This nut clamps the front bearings on a spindle shaft that turns at up to 24,000 rpm. Distances run forward from the first bearing's inner ring.
- Shaft: ground seat, 45 mm across, to 14 mm; thread M42 x 1.5 from 17 to 26.5 mm.
- Inner ring: 54.8 mm across at its face. The cage outside it must not be touched.
- A side load of 2.4 kN on this bearing, with 15° contact, also pushes its inner ring forward.
- Front cover: bore 60.2 mm from 6 to 17 mm, interrupted by a vented trap 4 mm wide, centred at 11 mm. Coolant that creeps in must end up there.
- Nose ring: sits on the nut at 27 mm, with six M2.5 screws on a 46.5 mm circle, every 60° from 0°. Its skirt, 60.2 mm inside, reaches back to 18 mm.
- The nut must not loosen.
- 300 a year.

The bearing pushes forward with about 2,400 x tan 15° = 640 N, a light load for a 10 mm long M42 x 1.5 thread. Running true matters more. Behind the thread the bore is 45.04 mm, so the ground bearing seat guides the nut with 0.04 mm of play.

The end that presses on the bearing is turned down to 53 mm, inside the inner ring's 54.8 mm, so it stays off the cage. The rest is 60 mm across, which leaves a gap of 0.1 mm to the cover. A groove 2 mm wide and 1.5 mm deep lies opposite the trap: coolant creeping along the nut is thrown off its edge into the trap.

Two M4 locking screws press on the thread from the side. The wall there is 9 mm, so 8 mm screws lie below the surface and the nose ring's skirt covers them. They face each other, as do the two spanner holes, to keep the balance.

The nut is turned from 42CrMo4, drilled and tapped.

CAD program (build123d, mm):

```python
"""Bearing nut. Its z runs back from the nut's front face, at 0, to the end that presses on the bearing, at 27.
Names that end in _Z are distances back from the shaft's front end; the bearing's inner ring starts at FRONT_Z."""

from dataclasses import dataclass
from math import dist, radians, tan
from build123d import *

EDGE = 0.4  # chamfer on turned edges
POINT = 140
SLIP = 0.04
M2_5 = (2.5, 0.45)
M4 = (4, 0.7)
M42_FINE = (42, 1.5)


def spaced(count, first=0):
    return [first + 360 * k / count for k in range(count)]


FLANGE_D = 190
TRAP_Z = 23
RING_CIRCLE = 46.5
RING_SCREWS = spaced(6)
NUT_Z = 7
NUT_D = 60
FRONT_BEARING = (45, 75, 16, 8.7, 18)
FRONT_Z = 34
SHAFT_D = 52
THREAD_L = 12


def steps(z, *lengths):
    """Corners (diameter, z) of a turned face, from (diameter, to z) or, for a cone, (diameter, diameter, to z)."""
    corners = []
    for *diameters, end in lengths:
        corners += [p for p in [(diameters[0], z), (diameters[-1], end)] if p not in corners[-1:]]
        z = end
    return corners


@dataclass
class Section:
    """A turned piece. Grooves (outside) and recesses (inside) are (root diameter, from z, to z)."""
    outside: list
    inside: list
    grooves: list = ()
    recesses: list = ()
    edge: float = EDGE

    def outline(self):
        """Corners (radius, z), with the square outer corners chamfered."""
        corners, outline = [(d / 2, z) for d, z in self.outside + self.inside[::-1]], []
        for a, b, c in zip(corners[-1:] + corners, corners, corners[1:] + corners[:1]):
            turn = ((b[0] - a[0]) * (c[1] - b[1]) - (b[1] - a[1]) * (c[0] - b[0])) / dist(a, b) / dist(b, c)
            if self.edge and b[0] and turn > 0.95 and min(dist(a, b), dist(b, c)) > 1.5 * self.edge:
                outline += [tuple(v + (w - v) * self.edge / dist(b, p) for v, w in zip(b, p)) for p in (a, c)]
            else:
                outline.append(b)
        return outline


@dataclass
class Holes:
    """Like holes. Each place has its origin in the mouth and its z along the drill."""
    name: str
    places: list
    d: float = 0
    depth: float = 0
    counterbore: tuple = ()  # diameter, depth
    thread: tuple = ()  # diameter, pitch, depth
    reamed: bool = False
    point: float = POINT


def axial(circle, angles, z=0, way=1):
    return [Rot(0, 0, a) * Pos(circle / 2, 0, z) * Rot(0, 90 - 90 * way, 0) for a in angles]


def radial(circle, angles, z):
    return [Rot(0, 0, a) * Pos(circle / 2, 0, z) * Rot(0, -90, 0) for a in angles]


def tapped(name, places, thread, depth, counterbore=()):
    d, pitch = thread
    return Holes(name, places, round(20 * (d - pitch)) / 20, round(depth + 2 * pitch, 1), counterbore, (d, pitch, depth))


def spun(corners):
    with BuildPart() as part:
        with BuildSketch(Plane.XZ):
            Polygon(*corners, align=None)
        revolve(axis=Axis.Z)
    return part.part


def tube(outside, bore, start, end):
    return spun([(bore / 2, start), (outside / 2, start), (outside / 2, end), (bore / 2, end)])


def turn(section):
    add(spun(section.outline()))
    for root, start, end in section.grooves:
        add(tube(FLANGE_D, root, start, end), mode=Mode.SUBTRACT)
    for root, start, end in section.recesses:
        add(tube(root, 0, start, end), mode=Mode.SUBTRACT)


def drill(table):
    for holes in table:
        cuts = [tube(size[0], 0, 0, size[-1]) for size in (holes.counterbore, holes.thread) if size]
        if holes.d:
            r = holes.d / 2
            cuts.append(spun([(0, 0), (r, 0), (r, holes.depth), (0, holes.depth + r / tan(radians(holes.point / 2)))]))
        for cut in cuts:
            with Locations(*holes.places):
                add(cut, mode=Mode.SUBTRACT)


NUT_L = FRONT_Z - NUT_Z
BEARING_NUT = Section(steps(0, (NUT_D, NUT_L - 5), (SHAFT_D + 1, NUT_L)),
                      steps(0, (M42_FINE[0], THREAD_L - 2), (FRONT_BEARING[0] + SLIP, NUT_L)),
                      [(NUT_D - 3, TRAP_Z - NUT_Z - 1, TRAP_Z - NUT_Z + 1)])  # throws coolant into the cover's trap
NUT_HOLES = [tapped("Nose ring threads", axial(RING_CIRCLE, RING_SCREWS), M2_5, 6),
             Holes("Spanner holes", axial(NUT_D - 8.5, spaced(2, 30)), 4, 5)]
NUT_LOCKS = [tapped("Locking screw threads", radial(NUT_D, spaced(2, 90), THREAD_L / 2 - 1), M4, 11)]

with BuildPart() as nut:
    turn(BEARING_NUT)
    drill(NUT_HOLES + NUT_LOCKS)

result = nut.part
```
